Two upright plates form the sides of a robot's mast; please design one that serves for both. The mast stands outdoors, holds an antenna and a weather sensor, and should be light and catch little side wind.

Datum is the plate's lower front corner, x to the rear. The mast's base, 5 mm thick and 160 mm long, meets the inner face along the bottom. A back plate, 190 mm wide, meets it from x 136 to x 141 and rises to 430 mm; its top carries the antenna's stay. Both joints are permanent, in aluminium. In front, a camera head sweeps a radius of 300 mm about an upright axis 341 mm ahead of the datum.

Somebody may push the top sideways with 200 N. Count on half of that for each plate, and no help from the back. Hands will touch the edges. 200 a year.

Flat 5052 sheet, laser-cut, welds to base and back and needs no tool at 200 a year. The plate is 160 mm long, like the base, so its front edge stays 41 mm clear of the camera head. It is 430 mm high, level with the back. The upper corners are cut by 38 × 41 mm and rounded. The rear cut passes the back plate, whose top stands 15 to 20 mm above the plate's edge there, so the weld between them ends that much lower.

Five 64 mm holes in a row take away 24 per cent of the area, and with it weight and side wind. They leave 15 mm to the front edge and 13 mm between holes.

The stress is highest at the lowest hole, 61 mm up, where 96 mm of width remains. 100 N at the top gives 100 × 369 / (96 × 5² / 6) = 92 MPa in 5 mm sheet. The back's weld runs past this hole and softens the plate for about 25 mm to each side, so 49 of the 96 mm keep some 65 MPa and the other 47 mm, in H32 sheet, 160 MPa. On average that is (49 × 65 + 47 × 160) / 96 = 112 MPa, and the section holds. The welded foot sees 65 MPa, near what 5052 keeps beside a weld, so the sheet should be no thinner. The back adds some margin.

The plate is symmetrical through its thickness, so one shape serves both sides.

Hands will touch the edges, and the laser alone would leave them sharp. The plate therefore has a 0.3 mm edge break on both faces, round the outline and in all five holes.

CAD program (CadQuery, mm):

```python
"""Mast side, drawn flat: x runs to the rear, with the lower front corner at x = 136, and y is the height."""

import cadquery as cq

MAST_X = (136, 296)
MAST_H = 430
MAST_T = 5
MAST_CORNER = (38, 41)
EDGE_BREAK = 0.3  # on both faces, round the outline and in the holes: hands touch them
MAST_HOLE_X, MAST_HOLE_Z, MAST_HOLE_D, MAST_HOLE_PITCH, MAST_HOLES = 183, 61, 64, 77, 5
MAST_HOLE_ROW = [MAST_HOLE_Z + k * MAST_HOLE_PITCH for k in range(MAST_HOLES)]

(x0, x1), (cx, cz) = MAST_X, MAST_CORNER
side = (
    cq.Workplane("XY")
    .polyline([(x0, 0), (x1, 0), (x1, MAST_H - cz), (x1 - cx, MAST_H), (x0 + cx, MAST_H), (x0, MAST_H - cz)])
    .close()
    .extrude(MAST_T)
    .edges("|Z and (not <Y)")
    .fillet(5)
)
holes = (
    cq.Workplane("XY")
    .pushPoints([(MAST_HOLE_X, z) for z in MAST_HOLE_ROW])
    .circle(MAST_HOLE_D / 2)
    .extrude(MAST_T)
)
side = side.cut(holes).faces("<Z or >Z").edges().chamfer(EDGE_BREAK)

result = side
```
